An 830 g battery is strapped on top of a quadcopter's top plate, and would otherwise lie on screw heads and slide. Two equal pads, one behind the other, carry it.

- Screw heads stand 1.65 mm above the plate. With y running aft along the plate's centre line, the front pad has room from y = −40 to y = 36; the rear one sits 85 mm further aft, where the next screw heads begin at y = 116. Ahead of y = −40 lies a camera mount, 3.5 mm thick, whose own screw heads reach 5.15 mm above the plate.
- The plate is 30 mm wide there.
- Three slots on each side of the centre line must stay open under the front pad, and three more, 85 mm further aft, under the rear one. All lie between x = 3 and 7.5 mm. At x = 3 the front ones run from y = −32.5 to −28, −23.5 to −0.5 and 3.5 to 22; at x = 7.5, from −32.5 to −23.5, −19 to −4 and 0 to 24.5.
- Load: 54 N on the pair at full throttle.
- It must stay in place when the battery is changed, outdoors, many times a week.
- 4,000 a year.

Grip and a little give call for rubber, and a flat piece with through slots suits a die. Self-adhesive EPDM sheet is cut in one stroke, outline and six slots together, and it bears weather.

At 3 mm thick it lifts the battery 1.35 mm clear of the 1.65 mm screw heads. It does not clear the camera mount, which is 0.5 mm thicker than the pad, so the battery must lie wholly aft of y = −40. The load hardly squeezes it: 27 N on about 1,500 mm² is 0.018 MPa.

The pad is 66 mm long and 29 mm wide, so its edge stays 0.5 mm inside the plate's and a strap does not catch it and peel it. Corners of 3 mm radius help for the same reason. The slots copy the plate's, with 1.2 mm corners. As the plate's slots repeat at the same 85 mm step as the pads, one shape serves both places.

The model, in CadQuery:

```python
"""Battery pad. Cut to the top plate's slots, which stay open."""

import cadquery as cq

PLATE_R = 1.2
TOP_SLOTS = [[(3, -32.5), (7.5, -32.5), (7.5, -23.5), (3, -28)], [(3, -23.5), (7.5, -19), (7.5, -4), (3, -0.5)], [(3, 3.5), (7.5, 0), (7.5, 24.5), (3, 22)]]
BATTERY_PAD_W, BATTERY_PAD_SPAN, BATTERY_PAD_T, BATTERY_PAD_R = 29, (-37, 29), 3, 3

part = (
    cq.Workplane("XY", origin=(0, BATTERY_PAD_SPAN[0], 0))
    .box(BATTERY_PAD_W, BATTERY_PAD_SPAN[1] - BATTERY_PAD_SPAN[0], BATTERY_PAD_T, centered=(True, False, False))
    .edges("|Z")
    .fillet(BATTERY_PAD_R)
)
for slot in TOP_SLOTS:
    cutter = cq.Workplane("XY").polyline(slot).close().extrude(BATTERY_PAD_T).edges("|Z").fillet(PLATE_R)
    part = part.cut(cutter).cut(cutter.mirror("YZ"))

result = part
```
